Two landing-gear tubes meet end to end under a drone's deck, with a 1 mm gap between them. Your part goes inside and joins them.

The tubes are 30 mm outside and 22 mm inside, and straight for 203 mm each way from the joint. Measured from the middle of the gap, vertical M6 bolts cross them at 35 and 125 mm on both sides. The bolts clamp the tubes up against a saddle, and must not flatten them. In a 3 g landing each tube's foot, 410 mm out, is pushed up with 1.4 kN. Saddle and deck share the bending with your part.

It is slid in by hand at assembly. Quantity: 200 a year.

Two jobs decide this piece: passing bending across the gap, and backing the tube walls under the bolts. A solid bar does both. A thin sleeve would itself need support at the bolts.

I saw 6061 bar to 320 mm and grind it to 21.7 mm. That leaves 0.3 mm in the 22 mm bore, enough to slide in by hand and little enough for the bar to pick up load early. The length carries it 35 mm past the outer bolts, and it stays within the straight part of the tubes.

Four 6.6 mm cross holes at ±35 and ±125 mm match the bolts, which also keep it from wandering along the tube.

CAD program (FreeCAD, mm):

```python
"""Skid splice."""

import FreeCAD as App
import Part
from FreeCAD import Vector

CLEAR = {3: 3.4, 4: 4.5, 5: 5.5, 6: 6.6, 8: 9}
SKID_D = 30
SKID_WALL = 4
SKID_BOLTS = (35, 125)
SEAT_L = 320
SPLICE_D = SKID_D - 2 * SKID_WALL - 0.3  # carries its share of the landing moment from tube to tube, and fills the tubes under the bolts


def rod(d, start, way, length):
    return Part.makeCylinder(d / 2, length, Vector(*start), Vector(*way))


splice = rod(SPLICE_D, (-SEAT_L / 2, 0, 0), (1, 0, 0), SEAT_L)
holes = [rod(CLEAR[6], (s * x, 0, -SPLICE_D), (0, 0, 1), 2 * SPLICE_D) for s in (1, -1) for x in SKID_BOLTS]
splice = splice.cut(holes)

result = splice
Part.show(result)
```
